- Three transformer coils, 460 mm high, stand in a core window 520 mm high. One plate under them and one over them hold them, insulate their ends and let oil into their ducts.
- Datum: axis of the middle limb, x along the core.
- Limbs: within 210 mm circles at x = -380, 0 and 380. Wedges centre the plate on them.
- Coils: 220 mm bore, 360 mm outside. Ducts at radii 121 to 125 and 162 to 166, centred every 60° from x.
- Low-voltage tails rise at each limb: 50 mm wide, y = -133 to -113.
- Above the coils, high-voltage leads need bracing at y = 200, at each limb's x and 140 mm further along +x.
- M16 tie rods: x = ±550, y = ±132.
- Steel clamp flanges bear at y = ±100 to ±160, over x = ±575.
- Tank inside: 1200 x 480 mm.
- Coil weight 3.4 kN; 75 kV impulse; oil up to 105 °C.
- 240 a year.

Steel clamps lie directly behind the coil ends, so the plate must insulate as well as carry. Laminated pressboard does both in hot oil. At 30 mm it fills the gap, and 75 kV over it averages 75 / 30 = 2.5 kV/mm.

Each 220 mm bore clears its limb by 5 mm all round and opens into a 70 mm wide window for the tails. Six grooves per coil, 20 mm wide and 8 mm deep, run under the ducts and on past the coil's rim. Without them the plate would close the ducts' ends.

The rear edge runs out to y = 222 to take nine 20 mm holes. Six brace the upper leads; three keep the plate symmetrical. Two more holes pass the rear tie rods. The front corners are cut off at 45° and clear the front rods by about 4 mm.

So it can be turned over and serve at both ends. A router cuts outline, windows and grooves.

The part in build123d (millimetres):

```python
"""Coil plate. Presses the three coils, lets oil into their ducts and braces the leads."""

from math import atan2, cos, degrees, dist, radians, sin
from build123d import *

PACKETS = [(196, 75), (166, 128), (126, 168), (76, 196)]  # strip width and stack, in a circle of 210
LIMB_PITCH = 380
LIMBS = (-LIMB_PITCH, 0, LIMB_PITCH)
YOKE_OFF = PACKETS[0][0] / 2
CLAMP_L = 1150
TIE_ROD_X = 550
TIE_ROD_Y = 132
COIL_PLATE_T, LIMB_BORE, OIL_GROOVE, OIL_GROOVES = 30, 220, (20, 8), 6
HV_COIL = (296, 360)
TAIL_YS = (-116, -130)
TAIL_WINDOW, TAIL_WINDOW_R, TAIL_WINDOW_Y = (70, 32), 7, sum(TAIL_YS) / 2
HV_LEAD_Y = 200
LINE_LEAD_X = 140
CUT = Mode.SUBTRACT
PLANES = {"x": Plane.YZ, "y": Plane.XZ, "z": Plane.XY}


def polar(r, angle, centre=(0, 0)):
    return centre[0] + r * cos(radians(angle)), centre[1] + r * sin(radians(angle))


def bearing(a, b):
    return degrees(atan2(b[1] - a[1], b[0] - a[0]))


def outline(*points, radius=0):
    with BuildSketch() as sketch:
        Polygon(*points, align=None)
        if radius:
            fillet(sketch.vertices(), radius)
    return sketch.sketch


def rectangle(u0, u1, v0, v1, radius=0):
    return outline((u0, v0), (u1, v0), (u1, v1), (u0, v1), radius=radius)


def circles(d, *centres):
    with BuildSketch() as sketch:
        with Locations(*centres or [(0, 0)]):
            Circle(d / 2)
    return sketch.sketch


def arm(a, b, width):
    """A flat bar with round ends about a and b."""
    with BuildSketch() as sketch:
        with Locations(((a[0] + b[0]) / 2, (a[1] + b[1]) / 2)):
            SlotCenterToCenter(dist(a, b), width, rotation=bearing(a, b))
    return sketch.sketch


def eased(sketch, radius, *corners):
    """Rounds the corners that lie nearest to the points given."""
    with BuildSketch() as rounded:
        add(sketch)
        fillet([rounded.vertices().sort_by_distance((*corner, 0))[0] for corner in corners], radius)
    return rounded.sketch


def prism(sketch, axis, start, end, mode=Mode.ADD):
    """Extrudes a sketch along x (drawn in y, z), y (in x, z) or z (in x, y)."""
    way = Vector(*(float(axis == name) for name in "xyz"))
    extrude(Pos(way * start) * (PLANES[axis] * sketch), end - start, dir=way, mode=mode)


def drill(axis, d, centres=((0, 0),), start=-5000, end=5000):
    prism(circles(d, *centres), axis, start, end, CUT)


def tail_window(x, y):
    width, depth = TAIL_WINDOW
    return rectangle(x - width / 2, x + width / 2, y - depth / 2, y + depth / 2, TAIL_WINDOW_R)


def limb_bore(x):
    """It clears the limb by 5 all round, and opens into the window for the winding's tails."""
    bore = circles(LIMB_BORE, (x, 0)) + tail_window(x, TAIL_WINDOW_Y) + tail_window(x, -LIMB_BORE / 2)
    return eased(bore, TAIL_WINDOW_R, *[(x + s * TAIL_WINDOW[0] / 2, -LIMB_BORE / 2) for s in (-1, 1)])


def coil_plate_outline():
    half, side = CLAMP_L / 2, HV_COIL[1] / 2
    return outline((-half, -side / 2), (side / 2 - half, -side), (half - side / 2, -side), (half, -side / 2), (half, HV_LEAD_Y + 22), (-half, HV_LEAD_Y + 22), radius=20)


def oil_grooves():
    """Each from a limb to beyond its coil."""
    angles = [k * 360 / OIL_GROOVES for k in range(OIL_GROOVES)]
    return [(polar(YOKE_OFF - 5, angle, (x, 0)), polar(LIMB_PITCH / 2 + 15, angle, (x, 0))) for x in LIMBS for angle in angles]


def coil_plate_holes():
    """For the leads, and for two tie rods."""
    return [(x + dx, HV_LEAD_Y) for x in LIMBS for dx in (-LINE_LEAD_X, 0, LINE_LEAD_X)] + [(s * TIE_ROD_X, TIE_ROD_Y) for s in (1, -1)]


width, depth = OIL_GROOVE
with BuildPart() as part:
    prism(coil_plate_outline(), "z", 0, COIL_PLATE_T)
    for x in LIMBS:
        prism(limb_bore(x), "z", 0, COIL_PLATE_T, CUT)
    for ends in oil_grooves():
        prism(arm(*ends, width), "z", COIL_PLATE_T - depth, COIL_PLATE_T, CUT)
    drill("z", width, coil_plate_holes())

result = part.part
```
